- Clamps the outer rings of a bearing pair in an aluminium link that lifts a robot's tool shaft.
- Datum: the link's face round the bearings, z = 0, shaft axis at the origin.
- Upper bearing: 42 outside, standing 0.2 proud; its outer ring's land begins at Ø37. The inner ring must stay free.
- Link: 60 across at the bearings, room for M3 threads.
- A shaft nut, Ø38, turns at z = 4.2.
- A ball nut's flange, Ø58, lies beside it about x = 43 with its near side cut flat at x = 21, from z = 0.5 upward.
- Thrust: up to 1,300 N upward when the tool presses down.
- Indoors, light oil. 800 a year.

The thrust wants to push the bearings out of the link, and only 4 mm lies between bearing and shaft nut. A flat plate of 3 mm steel, laser-cut and zinc-plated, leaves 1 mm to the nut.

The bore is 38 mm, so the plate presses on the outer ring over 2 mm of its width and stays clear of the inner ring. The bearing stands 0.2 mm proud, so the screws clamp the ring and never just the link.

Three M3 screws on Ø50 take 1,300 / 3 = 433 N each. The ring lies about 5 mm inside them. Over a 20 mm width of plate that is 433 × 5 / (20 × 3² / 6) = 72 MPa.

That is the thrust alone. The plate carries the screws' clamping force, which must be greater, or the ring comes loose. At 0.5 N m an M3 screw pulls with about 500 / (0.2 × 3) = 833 N, which puts 833 × 5 / 30 = 139 MPa in the plate. Even soft sheet steel bears 140 MPa. At 1.2 N m, usual for M3, it would be 2,000 N and 333 MPa, and the plate would bend for good. So the screws are tightened with 0.5 N m and held by thread lock.

Toward the ball nut the Ø60 disc is cut off at x = 20, 1 mm short of the flange. Only a 1 mm sliver would remain before the bore there, so a 24 mm mouth removes it.

The part in FreeCAD (millimetres):

```python
"""Bearing retainer. Open toward the ball nut. Here z = 0 is the plate's underside, 0.2 above the link's face."""

import math
import FreeCAD as App
import Part
from FreeCAD import Vector

CLEAR = {3: 3.4, 4: 4.5, 5: 5.5, 6: 6.6, 8: 9, 10: 11}
LINK_R = 30
RETAINER_T = 3
RETAINER_BORE = 38
RETAINER_PCD = 50
RETAINER_FLAT = 20
RETAINER_MOUTH = 24


def ring(pcd, count, start=0):
    """Points evenly spaced on a circle."""
    return [Vector(pcd / 2 * math.cos(a), pcd / 2 * math.sin(a), 0) for a in (math.radians(start + 360 * k / count) for k in range(count))]


def block(x, y, z):
    return Part.makeBox(x[1] - x[0], y[1] - y[0], z[1] - z[0], Vector(x[0], y[0], z[0]))


RETAINER_HOLES = ring(RETAINER_PCD, 3, 60)

part = Part.makeCylinder(LINK_R, RETAINER_T)
part = part.cut(block((RETAINER_FLAT, 50), (-50, 50), (0, RETAINER_T)))
part = part.cut(block((0, 50), (-RETAINER_MOUTH / 2, RETAINER_MOUTH / 2), (0, RETAINER_T)))
part = part.cut(Part.makeCylinder(RETAINER_BORE / 2, RETAINER_T))
for point in RETAINER_HOLES:
    part = part.cut(Part.makeCylinder(CLEAR[3] / 2, RETAINER_T, point))

result = part.removeSplitter()
Part.show(result)
```
